One part, fixed to the left wall of two different drawers, works with 7 mm pins on a bar that rises in the cabinet wall. The gap between the walls is 9.75 mm, and the pin's tip is 4 mm from the drawer. Heights count from the part's datum line. The upper drawer's pin rests at 0; it must let the drawer run 280 mm, rise no more than 1 mm meanwhile, and block the drawer when raised 5.5 or 12 mm. The lower drawer's pin rests at −6.5 mm; opening that drawer must lift it 5.5 mm and keep it there, and raised 12 mm it must block. Drawers are hung from the front, so the rear end meets the pins first. Free height is from −22 to +24 mm. A blocked drawer is pulled with 200 N. 24,000 a year.

A long track with a blocking nose above its mouth and a ramp below it does all these jobs. It is moulded in PA6-GF30; the glass adds stiffness and cuts shrinkage along the 300 mm part.

The track is 9 mm wide, so a 7 mm pin at 0 can rise only 1 mm. The 30° ramp catches the low pin and lifts it onto the track's floor, where its centre is at −1 mm. After 280 mm of travel it is still on the flat. A second ramp at the rear lifts the low pin when the lower drawer is hung.

The nose reaches from 4.5 to 19.5 mm. A pin centred at 5.5 mm meets it only 1 mm above its corner, so heights must be held closely. Its front wall, 3 mm thick across a 9 mm trough, sees about 60 MPa at 200 N, taken as a simple beam.

The part is 8.5 mm high, 1.25 mm clear of the cabinet. Walls are about 3 mm with 1° of draft, and four countersunk screw holes sit in the trough.

CAD program (FreeCAD, mm):

```python
"""Catch. The nose is x = 0 and the track's middle y = 0; the rear ramp lifts the pin when the drawer is hung."""

from math import cos, degrees, radians, tan
import FreeCAD as App
import Part
from FreeCAD import Vector

SMALL_CLEAR = 4
SMALL_HEAD = 7
CATCH_L, CATCH_H, CATCH_T, CATCH_R, NOSE_H, TRACK_W, DRAFT = 300, 8.5, 3, 0.8, 15, 9, 1
RAMP_H = 7.5
RAMP_ANGLE = 30
CATCH_SCREWS = (15, 105, 195, 285)
CATCH_SCREW_Z = (TRACK_W + NOSE_H) / 2

roof, run, skin = TRACK_W / 2, RAMP_H / tan(radians(RAMP_ANGLE)), CATCH_T / cos(radians(RAMP_ANGLE))
heel, toe = run + CATCH_T * tan(radians(RAMP_ANGLE / 2)), -roof - RAMP_H


def drafted_prism(points, z, taper, radius=0):
    """Prism of height CATCH_H on a counterclockwise outline, set out by radius at its foot; taper > 0 narrows it."""
    points = [Vector(x, y, z) for x, y in points]
    following = points[1:] + points[:1]
    normals = [(b - a).cross(Vector(0, 0, 1)).normalize() for a, b in zip(points, following)]
    rise = Vector(0, 0, CATCH_H)
    grow = -CATCH_H * tan(radians(taper))

    faces, corners, arcs = [], [], []
    for i, p in enumerate(points):
        n1, n2 = normals[i - 1], normals[i]
        turn = n1.cross(n2)
        middle = (n1 + n2).normalize()
        ends, bends = [], []
        for centre, r in ((p, radius), (p + rise, radius + grow)):
            bend = []
            if turn.z * grow > 0:
                # the corner opens into a cone
                start, end = centre + n1 * r, centre + n2 * r
                if r:
                    bend = [Part.Arc(start, centre + middle * r, end).toShape()]
            else:
                start = end = centre + middle * (r / middle.dot(n1))
            ends.append((start, end))
            bends.append(bend)
        if turn.z * grow > 0:
            slant = Part.LineSegment(ends[0][0], ends[1][0]).toShape()
            faces.append(slant.revolve(p, turn, degrees(n1.getAngle(n2))))
        corners.append(ends)
        arcs.append(bends)

    foot, top = [], []
    for here, there, bends in zip(corners, corners[1:] + corners[:1], arcs):
        a, b = here[0][1], there[0][0]
        c, d = there[1][0], here[1][1]
        faces.append(Part.Face(Part.makePolygon([a, b, c, d, a])))
        foot += bends[0] + [Part.LineSegment(a, b).toShape()]
        top += bends[1] + [Part.LineSegment(d, c).toShape()]
    faces += [Part.Face(Part.Wire(foot)), Part.Face(Part.Wire(top))]
    return Part.makeSolid(Part.makeShell(faces))


# web
web = drafted_prism(
    [(0, roof + NOSE_H), (-CATCH_L, roof + NOSE_H), (-CATCH_L, toe - skin), (heel - CATCH_L, -roof - CATCH_T), (-heel, -roof - CATCH_T), (0, toe - skin)],
    0,
    DRAFT,
)

# track, and the trough for the screws
track = drafted_prism(
    [(run, roof), (-run - CATCH_L, roof), (-run - CATCH_L, toe - RAMP_H), (run - CATCH_L, -roof), (-run, -roof), (run, toe - RAMP_H)],
    CATCH_T,
    -DRAFT,
)
right, left = -2 * CATCH_T, 2 * CATCH_T - CATCH_L
upper, lower = CATCH_SCREW_Z + NOSE_H / 2 - 2 * CATCH_T, CATCH_SCREW_Z - NOSE_H / 2 + 2 * CATCH_T
trough = drafted_prism([(right, upper), (left, upper), (left, lower), (right, lower)], CATCH_T, -DRAFT, CATCH_T)

catch = web.cut(track).cut(trough)

# floor edges, but not those at the open ends of the track
floor_edges = [
    e for e in catch.Edges
    if abs(e.CenterOfMass.z - CATCH_T) < 0.01 and 1 - CATCH_L < e.CenterOfMass.x < -1
]
catch = catch.makeFillet(CATCH_R, floor_edges)

# screw holes with 90 degree countersinks
for x in CATCH_SCREWS:
    hole = Part.makeCylinder(SMALL_CLEAR / 2, CATCH_T, Vector(-x, CATCH_SCREW_Z, 0))
    sink = Part.makeCone(0, SMALL_HEAD / 2, SMALL_HEAD / 2, Vector(-x, CATCH_SCREW_Z, CATCH_T - SMALL_HEAD / 2))
    catch = catch.cut(hole).cut(sink)

result = catch
Part.show(result)
```
